The battery of a wheeled inspection robot stands on the floor of its welded steel frame, and something has to keep it from sliding back into the tunnel that carries the mast.

- Datum: the floor's top face and the tunnel's front face.
- The floor is 3 mm mild steel. The tunnel's front wall is 4 mm mild steel, 280 mm wide and 64 mm high.
- The pack is 250 mm wide and 125 mm high and weighs 5.6 kg. Its rear face is 14.5 mm ahead of the tunnel.
- It is lowered in from above, so leave it about 1 mm of play.
- Load: a 1 g jolt backwards, 55 N. A strap holds the pack down.
- The frame is powder coated after this part is in place.
- 100 a year.

The stop has to fill a 14.5 mm gap, less 1 mm of play, and pass 55 N into the frame. A solid block would be heavy and hard to weld, so I use an angle of 2 mm S235, laser-cut with one bend. It welds to the steel floor and tunnel and is coated with them. The welds go on top, along the flange's rear edge, and on the floor behind the leg's two ends. The torch reaches those from the side, as only 11.5 mm is left between the leg and the tunnel. The leg's front face stays free of weld: even a 2 mm bead at its foot would more than fill the 1 mm of play and foul the pack.

The upright leg stands on the floor, 50 mm high, with its face 13.5 mm ahead of the tunnel. The top flange runs back to the tunnel wall and props the leg there. The floor welds hold only the leg's ends, so I don't count on them: with the foot free, 55 N at its lower edge gives 2,750 N mm at the bend, on a section of 160 x 2 mm (107 mm³), or 26 MPa.

It is 160 mm wide, well over half of the pack, so the pack can't swing round it. There are no holes, because nothing is screwed to it.

The part in build123d (millimetres):

```python
"""Battery stop. Between the floor and the tunnel; a beam of the frame stops the pack's front side.

z = 0 is the floor's top face; y = 0 is the middle of the tunnel, whose front face is at y = -66.
"""

from build123d import *

SIDES = (-1, 1)
TUNNEL_W = 132
BATTERY = (250, 104, 125)
BATTERY_Y = -132.5
BATTERY_STOP_W, BATTERY_STOP_H, BATTERY_PLAY = 160, 50, 1
BRACKET_T = 2


def fold(plane, points, t, width, radius=None):
    """Sheet of thickness t, bent along a middle line in the plane, `width` wide about that plane."""
    line, radius = [Vector(*p) for p in points], radius or t
    across = [Vector(a.Y - b.Y, b.X - a.X).normalized() for a, b in zip(line, line[1:])]
    pairs = list(zip(across[:1] + across, across + across[-1:]))
    sides = {s: [p + (a + b) * (s * t / 2 / (1 + a.dot(b))) for p, (a, b) in zip(line, pairs)] for s in SIDES}
    with BuildSketch(plane) as section:
        with BuildLine():
            Polyline(*sides[-1], *sides[1][::-1], close=True)
        make_face()
        for s in SIDES:
            for p, (a, b) in list(zip(sides[s], pairs))[1:-1]:
                fillet(section.vertices().sort_by_distance(p)[0], radius if s * a.cross(b).Z > 0 else radius + t)
    extrude(section.sketch, amount=width / 2, both=True)


t, y, top = BRACKET_T, BATTERY_Y + BATTERY[1] / 2 + BATTERY_PLAY + BRACKET_T / 2, BATTERY_STOP_H - BRACKET_T / 2
with BuildPart() as stop:
    fold(Plane.YZ, [(y, 0), (y, top), (-TUNNEL_W / 2, top)], t, BATTERY_STOP_W)

result = stop.part
```
